This part closes a two-blade folding propeller from above. Rotor axis and the part's underside are the datum.

Each blade turns on a bush 46 mm from the axis. The bushes are 10 mm outside with a 5.2 mm bore, and stand 2 mm above the datum face. A 20 mm PTFE washer round each bush bears on that face. A hub below holds the bushes' other ends. At 4,200 rpm each blade pulls outward with 4.1 kN, and your part must take half. The stack has to be drawn tight on the bushes, so that the washers are nipped evenly.

The hub's four M4 screws sit at 8.5 mm by 8.5 mm from the axis, and a 3 mm key must reach them with the propeller assembled. Spray and dust wash over it. 2,000 a year.

Half the pull is 2.05 kN at each end, in opposite directions, so this is a tie bar. I mill it from 7075, 6 mm thick and 24 mm wide at the blades, with 2 mm deep seats that fit over the bushes. The bushes then pass the pull straight into the plate. The M5 bolts only clamp, and their heads are countersunk flush.

Two 18 × 9 mm slots save weight. They end 36 mm from the axis, just where the washers begin. Beside a slot 15 × 6 = 90 mm² is left, so the pull gives 23 MPa. It acts 2 mm below the plate's middle, which adds about 45 MPa of bending. That is low for 7075.

Four 5 mm holes let the key through to the hub's screws, and there is a 10 mm hole in the middle. The bush seats are bored in one set-up with the underside, which keeps them square to the face that the washers run on. Bare 7075 would pit under the spray, so the plate is anodised once it is machined.

The model, in CadQuery:

```python
"""Hub plate. Spigoted on both bushes and bolted tight on them, it takes half of each blade's pull."""

import math

import cadquery as cq

HUB_PLATE_T = 6
HUB_W = 24
HUB_BOLT = 8.5
HUB_SLOT = (27, 18, 9, 2.5)
LUG_R = 7.5
BLEND_R = 4.5
PIVOT_X = 46
BUSH_D = 10
BUSH_SINK = 2
PIVOT_HOLE = 5.2
PIVOT_HEAD = 11.2
SIDES = (1, -1)


def corners(x, y):
    return [(i * x, j * y) for i in SIDES for j in SIDES]


def hub_blank():
    r = HUB_W / 2
    reach = LUG_R + BLEND_R
    k = LUG_R / reach  # where a blend touches its lug, along the line of centres

    # centres of the blends: lug to straight side, and lug to lug
    side_y = r + BLEND_R
    side_x = HUB_BOLT + math.sqrt(reach**2 - (side_y - HUB_BOLT) ** 2)
    mid_y = HUB_BOLT + math.sqrt(reach**2 - HUB_BOLT**2)

    lug_outer = (HUB_BOLT + k * (side_x - HUB_BOLT), HUB_BOLT + k * (side_y - HUB_BOLT))
    lug_inner = (HUB_BOLT - k * HUB_BOLT, HUB_BOLT + k * (mid_y - HUB_BOLT))

    # one quarter, mirrored to the whole
    return (
        cq.Workplane("XY")
        .lineTo(PIVOT_X + r, 0)
        .threePointArc((PIVOT_X + r * math.sqrt(0.5), r * math.sqrt(0.5)), (PIVOT_X, r))
        .lineTo(side_x, r)
        .tangentArcPoint(lug_outer, relative=False)
        .threePointArc((HUB_BOLT, HUB_BOLT + LUG_R), lug_inner)
        .tangentArcPoint((0, mid_y - BLEND_R), relative=False)
        .close()
        .extrude(HUB_PLATE_T)
        .mirror("YZ", union=True)
        .mirror("XZ", union=True)
    )


def hub_slots():
    x, length, width, radius = HUB_SLOT
    return (
        cq.Workplane("XY")
        .pushPoints([(i * x, 0) for i in SIDES])
        .rect(length, width)
        .extrude(HUB_PLATE_T)
        .edges("|Z")
        .fillet(radius)
    )


PIVOT_SPOTS = [(i * PIVOT_X, 0) for i in SIDES]

bush_sinks = cq.Workplane("XY").pushPoints(PIVOT_SPOTS).circle(BUSH_D / 2).extrude(BUSH_SINK)

result = (
    hub_blank()
    .cut(hub_slots())
    .faces(">Z")
    .workplane(origin=(0, 0, 0))
    .hole(10)
    .pushPoints(corners(HUB_BOLT, HUB_BOLT))
    .hole(5)  # the key reaches the hub's screws through these
    .pushPoints(PIVOT_SPOTS)
    .cskHole(PIVOT_HOLE, PIVOT_HEAD, 90)
    .cut(bush_sinks)
)
```
